A hose of 16 mm bore has to be joined to the port of a brass vacuum valve so that it seals, stays on, and can be taken off the valve with a spanner. Going in from the port's face there is a short lead-in, a plain bore 21.5 mm across to a depth of 3.5 mm, then a G1/2 parallel thread, and at 11 mm the rear face of a threaded ring that this part must press on to lock it. The valve's air passage is 10 mm wide.

A parallel thread doesn't seal by itself, and here the tip, not the hexagon, has to come home first. So the seal is an 18 × 2 mm O-ring on the side of the stud, which works at whatever depth the tip stops. The hexagon then stands 0.5 mm clear of the valve.

The O-ring's groove is 18.4 mm across and 2.8 wide. In the 21.5 mm bore that leaves 1.55 mm for the 2 mm cord, a squeeze of 22%.

The part is turned from 22 mm brass hexagon bar, thread and groove first, then the tail. Four ridges 17 mm across stretch the hose by 1 mm. Their steep sides face the hexagon, so they resist the hose coming off, and their slopes let it go on. The tip is 15 mm across, to enter the hose easily. An 11 mm bore keeps the barb wider than the valve and leaves 2 mm of wall at the tip.

CAD program (FreeCAD, mm):

```python
"""Barb: the origin under its hexagon, 0.5 outside the port's face, X toward the hose.

Screwed in until its tip meets the threaded ring, the hexagon standing clear; the O-ring in its groove seals in the valve's mouth."""

import math

import FreeCAD as App
import Part
from FreeCAD import Vector

G12 = 20.955
MALE_12 = (G12, 1.4, 18, 3)
HEX_CHAMFER = 1.2  # along the axis, at the corners of a hexagon
BARB_AF, BARB_HEX, BARB_TO = 22, 5.5, 27
RIDGE_D, ROOT_D, TIP_D = 17, 15.5, 15
RIDGES, RIDGE_FROM, RIDGE_PITCH, RIDGE_LAND, ROOT_W = 4, 10, 3.8, 0.3, 1
RIDGE_BACKS = [RIDGE_FROM + k * RIDGE_PITCH for k in range(RIDGES)]
BARB_MALE, BARB_BORE = 11.5, 11  # G1/2
PILOT_L, GROOVE_D, GROOVE_W = 1.2, 18.4, 2.8
BARB_STUD = (*MALE_12[:2], GROOVE_D, GROOVE_W)


def male_end(tip, shoulder, diameter, lead_in, relief_d, relief_w):
    """Outline (along, radius) of a male thread from its tip to its shoulder."""
    way = 1 if shoulder > tip else -1
    relief = shoulder - way * relief_w
    return [(tip, diameter / 2 - lead_in), (tip + way * lead_in, diameter / 2), (relief, diameter / 2),
            (relief, relief_d / 2), (shoulder, relief_d / 2)]


def hex_ends(start, end, flats):
    """Outline that chamfers a hexagon's corners at both ends."""
    face, corner = flats / 2 - 0.2, flats / 2 + 2
    return [(start, face), (start + HEX_CHAMFER, corner), (end - HEX_CHAMFER, corner), (end, face)]


def barb_tail():
    """Outline of the ridged tail from the hexagon to the tip."""
    root, crest = ROOT_D / 2, RIDGE_D / 2
    outline = [(BARB_HEX, root)]
    for x in RIDGE_BACKS:
        outline += [(x - ROOT_W, root), (x, root), (x, crest), (x + RIDGE_LAND, crest)]
    return outline + [(BARB_TO, TIP_D / 2)]


corner_r = BARB_AF / 2 / math.cos(math.radians(30))
corners = [Vector(-BARB_MALE, corner_r * math.cos(math.radians(60 * k)), corner_r * math.sin(math.radians(60 * k)))
           for k in range(6)]
hexagon = Part.Face(Part.makePolygon(corners + corners[:1])).extrude(Vector(BARB_MALE + BARB_TO, 0, 0))

outline = [*male_end(-BARB_MALE, -PILOT_L, *BARB_STUD), (-PILOT_L, G12 / 2), (0, G12 / 2),
           *hex_ends(0, BARB_HEX, BARB_AF), *barb_tail(), (BARB_TO, BARB_BORE / 2), (-BARB_MALE, BARB_BORE / 2)]
points = [Vector(x, r, 0) for x, r in outline]
profile = Part.Face(Part.makePolygon(points + points[:1]))
turned = profile.revolve(Vector(0, 0, 0), Vector(1, 0, 0), 360)

barb = hexagon.common(turned).removeSplitter()

result = barb
Part.show(result)
```
